A motor's front bearing must not shift when the pinion's thrust reverses, up to 650 N. Design what holds its outer ring.

The bearing is a 6204, 47 mm outside, and sits in an aluminium hub, against a shoulder at the bottom of its seat. Its outer ring stands 0.05 to 0.17 mm proud of the hub's face. The hub has three M4 threads, 10 mm deep, equally spaced on a 58 mm circle. A 28 mm shaft passes through the middle at 2,000 rpm. Around the hub there is a clear space 90 mm across, and behind it at least 30 mm. It is dry inside and reaches about 75 °C. Quantity: 3,000 a year.

A flat ring does the whole job, and laser cutting it from S355 sheet needs no tool. It is tumbled and zinc plated.

The 38 mm bore lets the plate reach 4.5 mm in from the bearing's outside, enough to cover its outer ring, and leaves 5 mm to the turning shaft. The outside is 72 mm, which keeps 4.75 mm of steel beyond the 4.5 mm screw holes.

Thickness matters most. The plate rests on the proud ring, so the screws pull it down across a small gap and must keep their stretch. At 4 mm the grip is one screw diameter, and an M4 × 12 still engages 7.8 mm of aluminium. Each screw pulls about 3 kN, so three hold far more than the 650 N thrust. Under a 7 mm head that is 3,000 N on 22.6 mm², or 133 MPa, which S355 bears without sinking.

CAD program (FreeCAD, mm):

```python
"""Bearing retainer."""

import math

import FreeCAD as App
import Part
from FreeCAD import Vector

RETAINER_D = 72
RETAINER_BORE = 38
RETAINER_THICKNESS = 4
RETAINER_SCREW_R = 29
RETAINER_HOLE = 4.5


def polar(r, degrees):
    return r * math.cos(math.radians(degrees)), r * math.sin(math.radians(degrees))


RETAINER_SCREWS = [polar(RETAINER_SCREW_R, a) for a in (90, 210, 330)]

plate = Part.makeCylinder(RETAINER_D / 2, RETAINER_THICKNESS)
bore = Part.makeCylinder(RETAINER_BORE / 2, RETAINER_THICKNESS)
holes = [
    Part.makeCylinder(RETAINER_HOLE / 2, RETAINER_THICKNESS, Vector(x, y, 0))
    for x, y in RETAINER_SCREWS
]
retainer = plate.cut([bore] + holes)

result = retainer
Part.show(result)
```
